This piece closes the junction box on a robot's base and carries a circuit board on its outside, under a housing of its own. Datum: centre of the box's opening, y up.

- Box: rim 280 × 300 with 12 mm corners, M6 threads at x ±129 and y 0, ±139, and a soft 2 mm sealing ring round the rim, outside the screws. These have sealing washers under their heads.
- Board housing: 240 × 186, centred at y −46, held by M6 screws ±106 and ±79 from that centre; it brings its own ring.
- Board: 180 × 100 on the same centre, on M3 standoffs at ±84, ±44. Seven leads of 6 mm come from inside the box to plugs along its upper edge, spread over 132 mm.
- An M6 earth lug goes on the inner side.

Both rooms must keep out dust and splashes. Mechanics lift the lid off by hand, with board and housing on it. 400 a year.

Both rings need a flat face, so the lid is a plain plate with the outline of the box, 280 × 300 mm. I take 6 mm of aluminium 5052: it weighs about 1.3 kg, where steel would weigh nearly 4, and it gives six turns of thread to the M6 screws. So housing, standoffs and earth lug all screw straight into it.

A slot of 170 × 26 mm lets the leads through. Its middle lies at y 22, 18 mm above the board's edge, which gives each lead room to bend into its plug. The slot stays inside the housing's rim, so it needs no seal of its own.

Outline, slot and the six 6.6 mm holes are cut by laser; then the threads are tapped, and the lid is tumbled and powder coated, with the threads plugged. Under the earth lug the coat is scraped off to bare metal, since it would insulate the lid from its earth.

Along the top and bottom edges the screws stand 258 mm apart. That works only with a soft ring, and the seal there is to be tested.

The model, in FreeCAD:

```python
"""Box lid."""

import FreeCAD as App
import Part
from FreeCAD import Vector

CLEAR = {3: 3.4, 4: 4.5, 5: 5.5, 6: 6.6, 8: 9, 10: 11, 12: 13.5, 16: 17.5}


def grid(xs, ys):
    return [(x, y) for y in ys for x in xs]


def both(v):
    return -v, v


EARTH_SCREW = 6
BOX_W = 280
BOX_H = 300
BOX_R = 12
LID_T, LID_SCREWS, LID_WINDOW = 6, grid(both(129), (-139, 0, 139)), (170, 26)
HOOD_Y = -46
HOOD_SCREWS = grid(both(106), both(79))
BOARD_H = 100
BOARD_HOLES = grid(both(84), both(44))
LID_EARTH = (0, -70)
LID_WINDOW_Y = HOOD_Y + BOARD_H / 2 + 18  # a lead's bend beyond the board's plugs


def holes(points, d, y=0):
    """Cutters for through holes of diameter d, with the points' origin at y."""
    return [Part.makeCylinder(d / 2, LID_T + 2, Vector(px, y + py, -1)) for px, py in points]


def slot(length, width, y):
    """Cutter for a through slot along x, centred at (0, y)."""
    r = width / 2
    x = length / 2 - r
    z = -1
    outline = Part.Wire([
        Part.LineSegment(Vector(-x, y - r, z), Vector(x, y - r, z)).toShape(),
        Part.Arc(Vector(x, y - r, z), Vector(x + r, y, z), Vector(x, y + r, z)).toShape(),
        Part.LineSegment(Vector(x, y + r, z), Vector(-x, y + r, z)).toShape(),
        Part.Arc(Vector(-x, y + r, z), Vector(-x - r, y, z), Vector(-x, y - r, z)).toShape(),
    ])
    return Part.Face(outline).extrude(Vector(0, 0, LID_T + 2))


lid = Part.makeBox(BOX_W, BOX_H, LID_T, Vector(-BOX_W / 2, -BOX_H / 2, 0))
corners = [e for e in lid.Edges if e.BoundBox.ZLength > LID_T / 2]
lid = lid.makeFillet(BOX_R, corners)

cutters = holes(LID_SCREWS, CLEAR[6])
cutters.append(slot(*LID_WINDOW, LID_WINDOW_Y))
cutters += holes(HOOD_SCREWS, 6, HOOD_Y)  # board box threads
cutters += holes(BOARD_HOLES, 3, HOOD_Y)  # standoff threads
cutters += holes([LID_EARTH], EARTH_SCREW)  # earth thread

result = lid.cut(cutters)
Part.show(result)
```
